The liquid tank of a spraying drone rides on four rubber buffers, one beside each leg. This part carries a buffer on its leg.

Datum: the leg's axis, and the plane on which the buffer stands, square to that axis.

- Leg: painted aluminium tube, 20 mm outside. It must not be drilled here, and the height is set at assembly.
- Buffer: 25 mm across, its axis parallel to the leg and 32 mm from it, 82° round from the direction of the tank. It has an M6 thread in its foot, and the screw with its 12 mm washer comes from below.
- The tank's wall passes 19 mm from the leg's axis.
- In a hard landing the buffer presses down with about 740 N: 18.8 kg of tank, liquid and packs at 16 g, over four.
- Chemicals and washing.
- One shape has to serve left and right. 1,600 a year.

Since the leg can't be drilled, the part grips it by friction: a slit collar, 20 mm bore, 27 mm outside and 30 mm high, pinched by one M4 screw through two ears. At 1.5 N m the screw pulls about 1.9 kN. With friction of 0.15 the collar holds 2π × 0.15 × 1.9 = 1.8 kN, against 740 N. Nylon creeps, so the screw should be checked at service.

That pull sets the ears' thickness. It acts 5.5 mm beyond the collar and bends each ear with 10.5 N m; 4.5 mm thick and 30 mm high, they would bear about 103 MPa all the time, close to the strength of moist PA6-GF30. So they are 7 mm thick, which brings 43 MPa, with a 2 mm round at their roots. The screw's head would press the bare nylon with 84 MPa, so head and nut each have a 9 mm washer, which brings 40 MPa. Ears, slit, two 0.8 mm washers and a 5 mm lock nut take 22.6 mm, so the screw is 25 mm long; its end stays 5 mm off the tank.

A shelf reaches out to the buffer. The load stands 18.5 mm beyond the collar and bends the root with 13.7 N m. Two ribs under the 4 mm shelf make it about 14 mm deep there, which keeps compression at their lower edges near 55 MPa. Between the ribs a pad takes the washer.

The shelf is 26 mm wide, so its edge stays 1.5 mm off the tank. The ears point the opposite way. Shape and slit are symmetrical, so one PA6-GF30 moulding fits both sides; only the ears' hole is drilled.

CAD program (CadQuery, mm):

```python
"""Tank clamp. A slit collar with a shelf on which a buffer stands; z = 0 is the shelf's face."""

import math
import cadquery as cq

DRAFT = 0.6
CLEAR_M4 = 4.5
CLEAR_M6 = 6.6
LEG_D = 20
LEG_SOCKET_D = 27
TANK_CLAMP_H = 30
BUFFER_REACH = 32
SHELF_D, SHELF_T, SHELF_PAD, SHELF_RIB, SHELF_RIB_Y = 26, 4, 5, 3, 8.5  # the shelf under the buffer


def lean(depth, angle=DRAFT):
    return depth * math.tan(math.radians(angle))


def rod(a, way, length, d, d_end):
    """A cone from point a along way."""
    return cq.Workplane(obj=cq.Solid.makeCone(d / 2, d_end / 2, length, cq.Vector(*a), cq.Vector(*way)))


EAR_T, EAR_SLIT, EAR_L, EAR_SCREW, EAR_ROUND = 7, 2, 11, 5.5, 2  # M4x25, with a 9 mm washer under head and nut


def slit_collar(body, bore, outside, height):
    """A ring about z with two ears toward +x, rounded at their roots and drafted both ways from its middle."""
    e, h = lean(height / 2, 0.8), height / 2
    ear_reach = outside / 2 + EAR_L
    ears = (
        cq.Workplane("XY")
        .center(ear_reach / 2, 0)
        .rect(ear_reach, EAR_SLIT + 2 * EAR_T)
        .extrude(h, taper=DRAFT)
    )
    roots = cq.selectors.BoxSelector((0, -outside, 1), (outside / 2, outside, h - 1))
    ring = (
        rod((0, 0, 0), (0, 0, 1), h, outside, outside - 2 * e)
        .union(ears)
        .edges(roots)
        .fillet(EAR_ROUND)
        .mirror("XY", union=True)
    )
    body = body.union(ring)
    for side in (1, -1):
        body = body.cut(rod((0, 0, 0), (0, 0, side), h, bore, bore + 2 * e))

    middle, end = EAR_SLIT / 2, EAR_SLIT / 2 + lean(h)
    slit = (
        cq.Workplane("YZ")
        .polyline([(-end, -h), (end, -h), (middle, 0), (end, h), (-end, h), (-middle, 0)])
        .close()
        .extrude(outside)
    )
    return body.cut(slit)


TANK_CLAMP_EAR = LEG_SOCKET_D / 2 + EAR_SCREW


def buffer_shelf(reach, rib_high):
    """A tongue on z = 0, round about a buffer at x = reach, with a pad for the washer between two ribs that fall toward its tip."""
    r, tip = SHELF_D / 2, reach + SHELF_RIB_Y - 1
    slope = (
        cq.Workplane("XZ")
        .polyline([(0, 0), (tip, 0), (tip, SHELF_PAD + 1), (0, rib_high)])
        .close()
        .extrude(SHELF_D, both=True)
    )
    ribs = (
        cq.Workplane("XY")
        .pushPoints([(tip / 2, -SHELF_RIB_Y), (tip / 2, SHELF_RIB_Y)])
        .rect(tip, SHELF_RIB)
        .extrude(rib_high, taper=DRAFT)
        .intersect(slope)
    )
    tongue = (
        cq.Workplane("XY")
        .moveTo(0, -r)
        .lineTo(reach, -r)
        .threePointArc((reach + r, 0), (reach, r))
        .lineTo(0, r)
        .close()
        .extrude(SHELF_T, taper=1)
    )
    pad = rod((reach, 0, 0), (0, 0, 1), SHELF_PAD, 2 * SHELF_RIB_Y - 1.5, 2 * SHELF_RIB_Y - 1.7)
    hole = rod((reach, 0, 0), (0, 0, 1), SHELF_PAD, CLEAR_M6, CLEAR_M6 + 0.1)
    return tongue.union(ribs).union(pad).cut(hole)


machined = True

p = (
    buffer_shelf(BUFFER_REACH, TANK_CLAMP_H / 2 + 3)
    .rotate((0, 0, 0), (0, 1, 0), 180)
    .intersect(cq.Workplane("XY").box(4 * BUFFER_REACH, SHELF_D + 1, TANK_CLAMP_H))
)
p = slit_collar(p, LEG_D, LEG_SOCKET_D, TANK_CLAMP_H)
if machined:
    p = p.cut(cq.Workplane("XZ").center(TANK_CLAMP_EAR, 0).circle(CLEAR_M4 / 2).extrude(10, both=True))

result = p
```
